- A folding handle with which the owner lifts a filter basket out of a pool robot.
- Datum: the hinge line, 4.5 mm above the flat top of the basket.
- Hinges: two 3 mm pins, centred 50 mm left and right of the middle, each between two lugs that leave a gap of 4.6 mm.
- Folded, it lies forward on the basket's top. Room: 11 mm above that top, 50 mm ahead of the hinge line, and 60 mm each side of the middle.
- Raised, it must take four fingers.
- It swings 180 degrees.
- Load: 40 N, a basket full of water and debris, possibly on one finger.
- Wet, chlorinated, handled after every run.
- One for each robot, 30,000 a year.

A U-shaped bail fits the two hinges: arms 100 mm apart and a bar 38 mm from the pins. Raised, it leaves 96 x 40 mm for the fingers.

The worst load is one finger in the middle of the bar, 40 N x 100 mm / 4 = 1,000 N mm. The bar is 4 mm thick in the direction of the pull and 9 mm wide. Alone it would see 42 MPa, about where ABS yields. A ledge 2.4 mm thick along its outer side makes the section 9 mm deep and brings the stress down to 23 MPa. The same ledge gives a fingertip something to lift when the bail lies flat.

The inside corners where the arms meet the bar have a radius of 2 mm. As the bar bows, the lugs keep the arms' feet from drawing together, so each corner is bent open with about 170 N mm, or 10 MPa in the 4 x 6.4 mm arm. A sharp notch can treble that, to more than the bar sees. The radius, half the arm's thickness, holds it to about 15 MPa.

The part is alike above and below its middle plane, where the mould parts, and two side pins form the 3.2 mm eyes. The eyes are 4.2 mm thick in their 4.6 mm gaps. The bar's long edges are rounded by 1.2 mm for the hand.

The part in FreeCAD (millimetres):

```python
"""Basket bail. Drawn about its pins, folded forward on the basket's top. Raised, it leaves 96 x 40 mm for the fingers."""

import math
import FreeCAD as App
import Part
from FreeCAD import Vector


def tan(degrees):
    return math.tan(math.radians(degrees))


SIDES = (1, -1)  # right, left
DRAFT = 0.6
HINGE_PIN_D = 3
LUG_R = 3.7
BAIL_X = 50
BAIL_REACH = 38
BAIL_T = 4
BAIL_DEEP = 9
BAIL_R = 2  # inside corners, which the load bends open


def rod(d, x0, x1):
    return Part.makeCylinder(d / 2, x1 - x0, Vector(x0, 0, 0), Vector(1, 0, 0))


def oblong(x, y, w, l, r, z):
    a, b = w / 2 - r, l / 2 - r
    centres = [Vector(x + i * a, y + j * b, z) for i, j in ((1, 1), (-1, 1), (-1, -1), (1, -1))]
    if not r:
        return Part.makePolygon(centres + centres[:1])
    arcs = [Part.makeCircle(r, c, Vector(0, 0, 1), 90 * i, 90 * i + 90) for i, c in enumerate(centres)]
    edges = []
    for i, arc in enumerate(arcs):
        start = arc.valueAt(arc.LastParameter)
        following = arcs[(i + 1) % 4]
        end = following.valueAt(following.FirstParameter)
        edges += [arc, Part.makeLine(start, end)]
    return Part.Wire(edges)


def pad(x, y, w, l, r, height, draft=DRAFT):
    """A block with round corners, w by l at z = 0, that narrows toward its top."""
    inset = height * tan(draft)
    bottom = oblong(x, y, w, l, r, 0)
    top = oblong(x, y, w - 2 * inset, l - 2 * inset, r and r - inset, height)
    return Part.makeLoft([bottom, top], True, True)


bail = pad(0, BAIL_REACH, 2 * BAIL_X + BAIL_T + 2, BAIL_T, 0, BAIL_DEEP / 2)
bail = bail.makeFillet(1.2, [e for e in bail.Edges if e.CenterOfMass.z > 1])

arms = [pad(side * BAIL_X, BAIL_REACH / 2, BAIL_T, BAIL_REACH, 0, LUG_R - 0.5) for side in SIDES]
bail = bail.multiFuse(arms).removeSplitter()
corners = [
    e
    for e in bail.Edges
    if 1 < e.CenterOfMass.z < 2 and 1 < e.CenterOfMass.y < BAIL_REACH and abs(e.CenterOfMass.x) < BAIL_X
]
bail = bail.makeFillet(BAIL_R, corners)  # where the arms meet the bar

# stiffens the bar, and a fingertip lifts it here
bail = bail.fuse(pad(0, BAIL_REACH + BAIL_T - 1, 2 * BAIL_X, 2 * BAIL_T, 3, 1.2)).removeSplitter()
bail = bail.fuse(bail.mirror(Vector(0, 0, 0), Vector(0, 0, 1))).removeSplitter()

for side in SIDES:
    x = side * BAIL_X
    bail = bail.fuse(rod(2 * LUG_R + 0.4, x - BAIL_T / 2 - 0.1, x + BAIL_T / 2 + 0.1)).removeSplitter()
    bail = bail.cut(rod(HINGE_PIN_D + 0.2, x - BAIL_T, x + BAIL_T))

result = bail
Part.show(result)
```
